This ring closes the front bearing seat of a linear actuator, keeps a light spring load on the bearing and takes any heavy pull on the screw, up to 222 N. From the motor's mounting face, an M18 × 0.5 thread runs from 2.03 mm in front, the end of the pilot, to 0.6 mm behind; a shim on the bearing, 19.8 mm outside and 12.8 mm inside, faces forward 1.0 mm behind. Between ring and shim works a wave spring, 15.6 × 12.8 mm and 1.88 mm high when free, which must sit centred at 1.4 mm and never be flattened; a 5.54 mm screw slides through the middle, nothing may stand out of the pilot, the ring is set after assembly from the front, and 20,000 are needed a year.

Spring and stop have to be one setting, so both are cut into one face. A pocket 15.8 mm across and 1.38 mm deep centres the spring, and the rim round it stands 0.02 mm short of the shim. The spring then works at 1.40 mm, and a heavy pull closes the 0.02 mm and goes through the rim. The rim's flat land, 16.1 to 17.4 mm, carries 222 N over 34 mm², about 6.5 MPa on average.

The ring is turned in free-cutting steel, with rim, pocket and thread in one chucking so that the rim meets the shim squarely. At 2.76 mm long it ends 0.25 mm inside the pilot and engages about four turns of thread.

To set it, the ring is run home and backed off 15°, which on a 0.5 mm pitch is 0.02 mm. Only the light spring then loads the thread, and the motor's vibration could turn the ring, so a dry thread locker, applied to the thread beforehand, holds it there; the torque for running home is counted above the locker's drag. Two 1.6 mm holes, 10.6 mm apart, take a pin driver and lie inside the spring's inner edge. The 7 mm bore clears the screw by 0.73 mm a side.

CAD program (FreeCAD, mm):

```python
"""Preload ring."""

import FreeCAD as App
import Part
from FreeCAD import Vector

PILOT_H = 2.03
FRONT_L = 8.0
LEAD_IN = 0.3
SHEET = 0.5
STATOR_SHEETS = 32
ROTOR_SHEETS = 13  # in each half
MAGNET_T = 3.0
COLLAR_T = 0.5
BEARING_W = 6.0
SHIM_T = 0.5
WAVE_H = 1.4
RING_D = 18.0
RING_BORE = 7.0
RING_POCKET_D = 15.8
RING_EDGE = 0.15
RING_STOP_GAP = 0.02  # the ring is run home with 0.05 N m, which is 25 N on the balls, and backed off 15 degrees
RING_SUNK = 0.25  # below the pilot's end, so that it stays inside on a short stack
SPANNER_D, SPANNER_SPAN = 1.6, 10.6
STACK_L = STATOR_SHEETS * SHEET
MIDDLE = -FRONT_L - STACK_L / 2
ROTOR_L = 2 * ROTOR_SHEETS * SHEET + MAGNET_T
BEARING_SPAN = ROTOR_L + 2 * COLLAR_T  # between the inner rings
FRONT_SHOULDER = -MIDDLE - BEARING_SPAN / 2  # from the front face
SHIM_FACE = FRONT_SHOULDER - BEARING_W - SHIM_T  # from the front face
RING_L = SHIM_FACE - RING_STOP_GAP + PILOT_H - RING_SUNK
RING_POCKET_H = WAVE_H - RING_STOP_GAP


def turned(points):
    """A solid of revolution about z from (radius, z) points."""
    profile = Part.makePolygon([Vector(r, 0, z) for r, z in points + points[:1]])
    return Part.Face(profile).revolve(Vector(0, 0, 0), Vector(0, 0, 1), 360)


SPANNER_HOLES = [(side * SPANNER_SPAN / 2, 0) for side in (-1, 1)]

# The pocket holds and centres the wave spring; the rim round it, at z = 0, takes a pull on the screw
thread, pocket, bore = RING_D / 2, RING_POCKET_D / 2, RING_BORE / 2
ring = turned([(bore, RING_POCKET_H), (pocket, RING_POCKET_H), (pocket, RING_EDGE), (pocket + RING_EDGE, 0), (thread - LEAD_IN, 0), (thread, LEAD_IN),
               (thread, RING_L - LEAD_IN), (thread - LEAD_IN, RING_L), (bore + LEAD_IN, RING_L), (bore, RING_L - LEAD_IN)])
for x, y in SPANNER_HOLES:
    ring = ring.cut(Part.makeCylinder(SPANNER_D / 2, RING_L + 2, Vector(x, y, -1)))

result = ring
Part.show(result)
```
